- Cushions one end of a drone's landing skid and keeps the metal off the ground.
- The skid is a 20 mm round tube. Measured from its end, 181 mm is free before a leg joint begins.
- That joint reaches 13.2 mm below the skid's axis and should stay off the floor when the aircraft is parked.
- Parked load: about 110 N on each cushion. A hard landing puts 430 N on one.
- It must stay put when the skid scrapes. An end plug with a 34 mm head is bonded into the skid after it is fitted.
- Mud, sun, spray residue.
- 800 a year.

I want a soft piece that holds itself on and costs little. Extruded foam tube, cut to length, needs no tool.

The outside is 35 mm, so the floor lies 17.5 mm below the skid's axis. That leaves 4.3 mm under the leg joint before the foam sinks. The bore is 19.5 mm on a 20 mm tube, and the stretch grips without glue. The wall comes to 7.75 mm.

At 165 mm the sleeve covers nearly all of the free end and leaves 16 mm before the joint. The length also spreads the parked load. How far the foam sinks under 110 N, and whether the joint touches at 430 N, must be tested with the chosen grade.

With the plug's 34 mm head, the sleeve hardly cushions. That head is hard and lies only 0.5 mm inside the foam's outside. Sunk that far, the foam bears on a strip of 8.3 x 165 mm, where 110 N makes 0.08 MPa, and no soft foam carries that at a squeeze of 7%. So the head stands on the floor even when parked, and takes the hard landing. I therefore ask the plug's designer to bring the head down to 26 mm before any are made; the sleeve suits it as it is. The head then starts 4.5 mm above the floor, a little more than the joint's 4.3 mm, and still stands 3 mm proud of the tube all round to stop the sleeve. Drag a loaded skid in the same test, to see that the smaller head holds it.

The part in build123d (millimetres):

```python
"""Skid sleeve."""

import math
from build123d import *

def cos(degrees):
    return math.cos(math.radians(degrees))


CLEAR = {3: 3.4, 4: 4.5, 5: 5.5, 6: 6.6}
ARM_Z, GAP = 415, 50
PLATE_T = 1.5
LOW_Z = ARM_Z - GAP / 2 - PLATE_T
CLAMP_L = 54
CLAMP_LIP = 1.5
RIB_SCREWS = 4
RIB_PITCH = 13
SPACER_D = 8
SPACER_BORE = 6
ARM_D = 35
ARM_WALL = 1
INNER_L = (193, 180)
THIN_WALL = 0.8  # of the outer arm tubes, legs, rails and booms
SIDE_FOLD, SIDE_TIP, SLANT_FOLD, SLANT_TIP = 350, 785, 445, 805
BASE_SEAT = -33
BASE_BOLT = -52
TONGUE_SEAT = 60
LOCK_PITCH = 2
LOCK_TURNS = 9
SLEEVE_END = 72
TONGUE_BOLT = SLEEVE_END + LOCK_TURNS * LOCK_PITCH + 3.5
BUNG_WALL = 1.5
TUBE_D = 20
TUBE_WALL = 1
SKID_L = 600
LEG_Y = 95
LEG_LEAN = 20
FOAM_D = 35
FOAM_L = 165
SKID_Z = FOAM_D / 2
LEG_S = (LOW_Z - SKID_Z) / cos(LEG_LEAN)
LEG_FOOT, RAIL_S, COLLAR_S = 11, 162, 127
TEE_BOLT = 40
SHOE_SEAT = 8
SHOE_BOLT = 27
COLLAR_T = 12
HUB_T = 24
HUB_SEAT = 13
HUB_BOLT = 24
HUB_SPACER = (22, 0.9)
BOOM_RISE = 9
PIVOT_U = 150
BOOM_END = 680
NOZZLE_U, NOZZLE_PITCH, NOZZLES_A_SIDE = 250, 206, 3
SADDLE_Y = 46
KNUCKLE_SEAT = 43
FEED_X = 5.5
FEED_PORT = 3.2
MIN = (Align.CENTER, Align.CENTER, Align.MIN)
ALONG_X = Rot(0, 90, 0)
SLANTED = [k % 3 != 0 for k in range(6)]
TIP_X = [SLANT_TIP - SLANT_FOLD if s else SIDE_TIP - SIDE_FOLD for s in SLANTED]
RIB_X = [RIB_PITCH * (n - (RIB_SCREWS - 1) / 2) for n in range(RIB_SCREWS)]
CLAMP_REACH = CLAMP_L / 2 - CLAMP_LIP - BUNG_WALL  # from a tube's end to the middle of its clamp
KEY_X = RIB_X[1]
NOZZLE_X = [NOZZLE_U - PIVOT_U + k * NOZZLE_PITCH for k in range(NOZZLES_A_SIDE)]


def tube(d, wall, length, holes=(), ports=(), turn=0):
    """From z = 0 up; bolt holes go right through along x, ports only through the wall, turned so far from +x."""
    with BuildPart() as pipe:
        with BuildSketch():
            Circle(d / 2)
            Circle(d / 2 - wall, mode=Mode.SUBTRACT)
        extrude(amount=length)
        for z in holes:
            with Locations(Pos(0, 0, z) * ALONG_X):
                Hole(CLEAR[4] / 2)
        for z in ports:
            with Locations(Pos(0, 0, z) * Rot(0, 0, turn) * ALONG_X):
                Cylinder(FEED_PORT / 2, d, align=MIN, mode=Mode.SUBTRACT)
    return pipe.part


RAIL_L = 2 * (LEG_Y - HUB_SEAT) - 1
TUBES = {  # diameter, wall, length, bolt holes, ports and their turn
    "spacer": (SPACER_D, (SPACER_D - SPACER_BORE) / 2, GAP),
    "rail_spacer": (*HUB_SPACER, RAIL_S - COLLAR_S - (HUB_T + COLLAR_T) / 2),
    **{name: (ARM_D, ARM_WALL, length, [CLAMP_REACH + KEY_X, length + BASE_BOLT - BASE_SEAT]) for name, length in zip(("side_inner_tube", "inner_tube"), INNER_L)},
    "side_tube": (ARM_D, THIN_WALL, TIP_X[0] - BUNG_WALL - TONGUE_SEAT, [TONGUE_BOLT - TONGUE_SEAT]),
    "slant_tube": (ARM_D, THIN_WALL, TIP_X[1] - BUNG_WALL - TONGUE_SEAT, [TONGUE_BOLT - TONGUE_SEAT]),
    "leg": (TUBE_D, THIN_WALL, LEG_S - SHOE_SEAT - LEG_FOOT, [TEE_BOLT - LEG_FOOT, LEG_S - SHOE_BOLT - LEG_FOOT]),
    "skid": (TUBE_D, TUBE_WALL, SKID_L, [SKID_L / 2 - LEG_Y, SKID_L / 2 + LEG_Y]),
    "rail": (TUBE_D, THIN_WALL, RAIL_L, *[[RAIL_L / 2 - y, RAIL_L / 2 + y] for y in (LEG_Y - HUB_BOLT, SADDLE_Y)], 90 + LEG_LEAN - BOOM_RISE),
    "boom": (TUBE_D, THIN_WALL, BOOM_END - PIVOT_U - KNUCKLE_SEAT, [], [x + FEED_X - KNUCKLE_SEAT for x in NOZZLE_X]),
    "skid_sleeve": (FOAM_D, (FOAM_D - TUBE_D) / 2 + 0.25, FOAM_L),
}

result = tube(*TUBES['skid_sleeve'])
```
